The waste water of a wafer grinder leaves through a plastic pipe of 50 mm, and this support holds the pipe's level run near the rear wall, so that it stays put when the customer's drain is pushed on. Measured from the side of a steel leg, the pipe's axis lies 147 mm away and runs past at a right angle; a bought two-hole clip, 94 mm long and 20 mm wide, hangs the pipe with its top against the support, by M6 × 10 screws from below at 38 mm either side of the axis through 2 mm feet. Allow 100 N at the pipe in any direction, and dripping water; we build 40 machines a year.

This is a bracket fixed at one end, so its root decides the thickness. With 100 N at 147 mm the moment is 14.7 N m. A flat bar 30 × 8 mm has a section modulus of 30 × 8² / 6 = 320 mm³, which gives 46 MPa, low for S235. At 4 mm thick it would be 184 MPa, with little left to the yield of 235 MPa.

The 8 mm also suits the screws. An M6 × 10 passes 2 mm of clip and fills the remaining 8 mm of thread, so no loose nuts have to be held above the pipe.

The bar is 197 mm long and ends 3 mm beyond the clip, whose feet are thus fully backed. At 30 mm wide it leaves 5 mm on each side of the clip. The free corners are rounded to 5 mm.

It is cut from plate, tapped, welded to the leg and coated with the stand against the drips. The threads are masked.

The part in OpenSCAD (millimetres):

```openscad
// Drain stay. x = 0 is over the pipe's axis, and the leg's side lies at x = left;
// z = 0 is the underside, against which the pipe hangs.

$fn = 96;

WIDTH = 1200;
STAND_GAP = 5;  // from the cabinet's outer face to the legs
LEG = [150, 100, 6];
STAND_X = WIDTH / 2 - STAND_GAP;
SPAN_X = 2 * (STAND_X - LEG[0]);
DRAIN_AT = [-298, 222];
DRAIN_STAY = [30, 8];
DRAIN_CLAMP = [94, 20];
DRAIN_SCREWS = [[-38, 0], [38, 0]];

wide = DRAIN_STAY[0];
thick = DRAIN_STAY[1];
left = -SPAN_X / 2 - DRAIN_AT[0];
right = DRAIN_CLAMP[0] / 2 + 3;
corner = 5;
screw_hole = 6;
eps = 0.01;

// A strip with its two right-hand corners rounded.
module outline() {
    hull() {
        translate([left, -wide / 2])
            square([right - corner - left, wide]);
        for (side = [-1, 1])
            translate([right - corner, side * (wide / 2 - corner)])
                circle(r = corner);
    }
}

difference() {
    linear_extrude(height = thick)
        outline();
    for (at = DRAIN_SCREWS)
        translate([at[0], at[1], -eps])
            cylinder(d = screw_hole, h = thick + 2 * eps);
}
```
